A bicycle's front luggage tray has two closed loops of 14 mm aluminium tube, one above the other. We need the short member that joins them at the rear, 68 mm to each side of the middle, so two per bike and 6,000 a year.

Datum is the lower loop's axis at that point. The upper loop's axis lies 72 mm above it and 34 mm behind. Both tubes run straight across the bike there. The lower loop has a 3 mm vent hole at the joint.

The tray carries 80 N of shopping; with a factor of three for potholes, assume 240 N along one member. The tray is joined for good, then heat-treated and coated as a whole, and it is used in rain and salt.

With 240 N the load hardly matters; welding sets the size. I choose 6061 tube, 12 mm with a 1.5 mm wall, so the pull makes only 240 / 49.5 = 5 MPa, while the wall is thick enough to weld to the loops.

The post is straight, 80 mm between the loops' axes, and leans back 25 degrees. Both ends are notched with a 14 mm cutter to sit on the loops. Because the post is 2 mm thinner than they are, the notch is only 3.4 mm deep, its tips stay blunt, and there is room at the sides for a fillet weld.

It needs no hole of its own: the vent in the lower loop opens into its bore, so gas and quench water can get out. It is sawn, notched, welded in, and aged with the tray.

The model, in CadQuery:

```python
"""Inner post, drawn upright: z runs up the post from the lower loop's axis, x across the bike. On the bike it leans back 25 degrees."""

import math
import cadquery as cq

TRAY_D = 14
TRAY_TUBE = 12
TRAY_Z = 890
TRAY_BACK = 1044
FLOOR = (1078, 818)  # x, z
WALL = 1.5

length = math.hypot(TRAY_BACK - FLOOR[0], TRAY_Z - FLOOR[1])

# A straight tube notched at both ends.
post = cq.Workplane("XY").circle(TRAY_TUBE / 2).circle(TRAY_TUBE / 2 - WALL).extrude(length)
notches = (
    cq.Workplane("YZ")
    .pushPoints([(0, 0), (0, length)])
    .circle(TRAY_D / 2)
    .extrude(1.6 * TRAY_TUBE, both=True)
)

result = post.cut(notches)
```
